Behind the head of a wafer machine, one plate carries the two air drives that rock its retainers, and their safety bolts. x counts from the middle, z from the drives' axis, y back from the plate's front face (mm).

- Ribs in front, 8 wide at x ±147.3: M4 threads at z −43 and 37.
- Drive end blocks behind, 50 high: M4 threads at x ±86 and ±145, z −26 and 8. The drives' axis is at y 21; each pushes its two blocks apart with 69 N.
- Shafts 10 across pass through at x ±115, z 51.
- Solenoids behind: M3 threads at x ±96, z 68 and 83.
- Bolt guides behind: M3 clearance holes at x ±86 and ±106, z 35.
- Cable mounts in front, M4: x 0 and 98, z 12.
- A sensor 18 across reaches y 5 at x 28, z 66, with leads behind it.
- Covers stand at x ±151.3.
- 60 a year.

Everything on this plate has to line up with the two retainer shafts, so I mill it as one piece of 6061 with all its holes. It is 6 mm thick and 302 mm wide, which leaves 0.3 mm to the covers on each side.

The outer end blocks sit right behind the ribs, and their screws at x ±145 would meet the ribs' faces. All the block screws are therefore countersunk from the front, where their heads lie flush.

Each drive's 69 N acts 18 mm behind the plate's middle and bends it with 1.24 N m. Counting only the 50 mm that the blocks cover, that is about 4 MPa.

A notch 140 mm wide, open at the top, starts 22 mm above the drives' axis. It gives room to the sensor and lets leads through to the drives. The shafts have 12 mm holes, so they turn without touching.

CAD program (build123d, mm):

```python
"""Carriage plate."""

from build123d import *

FRONT = (0, -1, 0)
LEFT = (-1, 0, 0)
SIDES = (-1, 1)
BELOW = (Align.CENTER, Align.CENTER, Align.MAX)
CLEAR = {2: 2.4, 3: 3.4, 4: 4.5, 5: 5.5, 6: 6.6, 8: 9}
FLAT_HEAD = 2.24  # diameters, ISO 10642
HALF = 152.5
TOP = 880
SKIN = 1.2
INNER = HALF - SKIN
WALL = 8
RIB_T = 8
RIB_W = 30
RIB_X = INNER - RIB_T / 2
RIB_BACK = WALL + RIB_W
HEAD_Z = 799
PIVOT_X = 115
ROCK_D = 10
DRIVE_STROKE = 20
PLATE_T, PLATE_Z, PLATE_NOTCH, PLATE_SCREW_Z = 6, (698, 841), (70, 770), (705, 785)
DRIVE_Z = 748
DRIVE_L = 30
DRIVE_X = PIVOT_X + DRIVE_STROKE / 2
INNER_T = 8
OUTER_T = 10
END_SCREW_Z = (722, 756)
INNER_X, OUTER_X = DRIVE_X - DRIVE_STROKE - (DRIVE_L + INNER_T) / 2, DRIVE_X + (DRIVE_L + OUTER_T) / 2
SOLENOID_HOLES = 15
PLUNGER_EYE = 23.3
BOLT_X = 96
BOLT_Z = 789
BOLT_STROKE = 6
BOLT_EYE = 5.2
BOLT_GUIDE = (30, 14, 12)
BOLT_SCREW_DX = 10
SOLENOID_Z = BOLT_Z + BOLT_EYE + PLUNGER_EYE + BOLT_STROKE
PLATE_SADDLES = {name: ((x, RIB_BACK, 760), FRONT, LEFT) for name, x in (("plate right", 98), ("plate middle", 0))}


def on(way, points):
    """Places on a face that looks along way."""
    return [Plane(origin=point, z_dir=way).location for point in points]


def feet(*tables):
    """Where the tie points of these tables stand."""
    return [foot for table in tables for foot, _, _ in table.values()]


def span(u0, u1, v0, v1, radius=0, mode=Mode.ADD):
    """A rectangle between its edges, in the open sketch."""
    with Locations(((u0 + u1) / 2, (v0 + v1) / 2)):
        if radius:
            RectangleRounded(abs(u1 - u0), abs(v1 - v0), radius, mode=mode)
        else:
            Rectangle(abs(u1 - u0), abs(v1 - v0), mode=mode)


def bored(places, d, depth):
    with Locations(*places):
        Cylinder(d / 2, depth, align=BELOW, mode=Mode.SUBTRACT)


def countersunk(places, m, depth):
    bored(places, CLEAR[m], depth)
    with Locations(*places):
        Cone(m / 2, FLAT_HEAD * m / 2, 0.62 * m, align=BELOW, mode=Mode.SUBTRACT)


def face(points):
    return on(FRONT, [(s * x, 0, z - DRIVE_Z) for s in SIDES for x, z in points])

with BuildPart() as plate:
    with BuildSketch(Plane.XZ):
        span(0.3 - INNER, INNER - 0.3, PLATE_Z[0] - DRIVE_Z, PLATE_Z[1] - DRIVE_Z)
        span(-PLATE_NOTCH[0], PLATE_NOTCH[0], PLATE_NOTCH[1] - DRIVE_Z, TOP - DRIVE_Z, 10, Mode.SUBTRACT)
    extrude(amount=-PLATE_T)
    bored(face([(RIB_X, z) for z in PLATE_SCREW_Z]), CLEAR[4], PLATE_T)
    bored(face([(PIVOT_X, HEAD_Z)]), ROCK_D + 2, PLATE_T)
    bored(face([(BOLT_X, SOLENOID_Z + t * SOLENOID_HOLES / 2) for t in SIDES]), CLEAR[3], PLATE_T)
    bored(face([(BOLT_X + t * BOLT_SCREW_DX, BOLT_Z - BOLT_GUIDE[2] / 2) for t in SIDES]), 3, PLATE_T)
    bored(on(FRONT, [(x, 0, z - DRIVE_Z) for x, _, z in feet(PLATE_SADDLES)]), 4, PLATE_T)
    countersunk(face([(x, z) for x in (INNER_X, OUTER_X) for z in END_SCREW_Z]), 4, PLATE_T)

result = plate.part
```
